Design the link that grips a motor's plain 8 mm shaft and turns a sun gear at up to 3,000 rpm with 8 N m peaks, and that lets go again with a hand key. From its motor end, in mm, the shaft reaches 18.5, a 15 x 7 bearing to be held both ways sits at 11 to 18, and the sun's ground shank, 8.53 across and 8.5 long, enters from the far end until its shoulder rests at 29. Around it are a 32 mm room up to 7.5, a 28 mm bore after that, circlip lugs that leave 19.8 at 9.8 to 11, and a turning 16 mm bore from 19.8 on; the key comes through an 8 mm side hole 4.5 high and 7.3 off the axis, and 1,500 are made a year.

The shaft has no flat or key, so the hub must grip by friction and stay balanced. Two 25 mm jaws are drawn together by two M4 screws, set 7.3 mm either side of the axis and facing opposite ways. At 7.5 kN each they hold about 0.12 x 15,000 x 0.008 = 14 N m, less what bends the jaws.

A 12 mm neck with 0.85 mm fillets lets the jaws close. The 1 mm slit runs 13 mm, through neck and collar, and stops at the end of the grinding relief. That leaves 5 mm of whole journal under the bearing, which sits between the collar and a circlip.

Beyond it the nose is 14.9 mm, to pass the bearing and turn inside the 16 mm bore. The sun's seat is ground to 8.5, a press of 0.03 mm. The piece is turned from heat-treated 42CrMo4, because the neck works close to yield.

CAD program (CadQuery, mm):

```python
"""Input hub. Two jaws on a thin neck, drawn onto the motor shaft by two opposed screws. Origin: the motor end."""

import cadquery as cq

CLAMP_X = 7.3
EDGE = 0.3  # lead-in on fits
BEARING_BORE = 15
RECESS_L = 2.5
MOTOR_SHAFT_D, MOTOR_SHAFT_ROOM = 8, 23  # a 14 mm servo shaft would not pass between the clamp screws
SCREW_D = 4
CLEAR_D = 4.3
COUNTERBORE_D = 7.3  # a little smaller, so that it does not break out at the rim
SUN_SEAT, SUN_SEAT_L, SHANK_L = 8.5, 9, 8.5
SLIM_W = 7
JOURNAL_D = BEARING_BORE + 0.005
COLLAR_D = 18
RELIEF = 0.3
CLIP_GROOVE_D = 14.3
CLIP_GROOVE_W = 1.1
HUB_BORE = MOTOR_SHAFT_D + 0.01  # H6: a sliding fit, also under the pressed bearing
JAW_D, JAW_L, NECK_D, NECK_L, COLLAR_L = 25, 8.4, 12, 1.8, 0.8
NECK_R, SLIT_W, CLAMP_SEAT, HUB_RELIEF_L = 0.85, 1, 6, 2
NOSE_D, NOSE_CHAMFER = 14.9, 0.7  # passes the bearing, though the sun's shank swells it
HUB_SEAT = JAW_L + NECK_L + COLLAR_L
SLIT_L = HUB_SEAT + HUB_RELIEF_L  # it ends with the grinding relief, so the journal stays whole
Z_HUB = RECESS_L
Z_SUN = MOTOR_SHAFT_ROOM + SHANK_L
HUB_L = Z_SUN - Z_HUB


def half_section(corners):
    """The sketch of a turned piece, from its (diameter, height) corners."""
    return cq.Workplane("XZ").polyline([(d / 2, z) for d, z in corners]).close()


collar, groove, floor = HUB_SEAT - COLLAR_L, HUB_SEAT + SLIM_W, HUB_L - SUN_SEAT_L
section = half_section([
    (HUB_BORE, EDGE), (HUB_BORE + 2 * EDGE, 0), (JAW_D, 0), (JAW_D, JAW_L), (NECK_D, JAW_L),
    (NECK_D, collar), (COLLAR_D, collar), (COLLAR_D, HUB_SEAT), (BEARING_BORE - RELIEF, HUB_SEAT),
    (BEARING_BORE - RELIEF, SLIT_L), (JOURNAL_D, SLIT_L), (JOURNAL_D, groove),
    (CLIP_GROOVE_D, groove), (CLIP_GROOVE_D, groove + CLIP_GROOVE_W), (NOSE_D, groove + CLIP_GROOVE_W),
    (NOSE_D, HUB_L - NOSE_CHAMFER), (NOSE_D - 2 * NOSE_CHAMFER, HUB_L),
    (SUN_SEAT + EDGE, HUB_L), (SUN_SEAT, HUB_L - EDGE), (SUN_SEAT, floor), (HUB_BORE, floor - EDGE)])
hub = (
    section.revolve(360, (0, 0, 0), (0, 1, 0))
    .edges("%CIRCLE").filter(lambda e: abs(2 * e.radius() - NECK_D) < 0.001).fillet(NECK_R)
    .cut(cq.Workplane("XY").box(JAW_D, SLIT_W, SLIT_L, centered=(True, True, False)))
)

seat = cq.Workplane("XZ", origin=(CLAMP_X, -CLAMP_SEAT, JAW_L / 2))
counterbore = seat.circle(COUNTERBORE_D / 2).extrude(JAW_D / 2)
clearance = seat.circle(CLEAR_D / 2).extrude(-CLAMP_SEAT)
thread = seat.circle(SCREW_D / 2).extrude(JAW_D, both=True)
clamp = counterbore.union(clearance).union(thread)

result = hub.cut(clamp).cut(clamp.rotate((0, 0, 0), (0, 0, 1), 180))
```
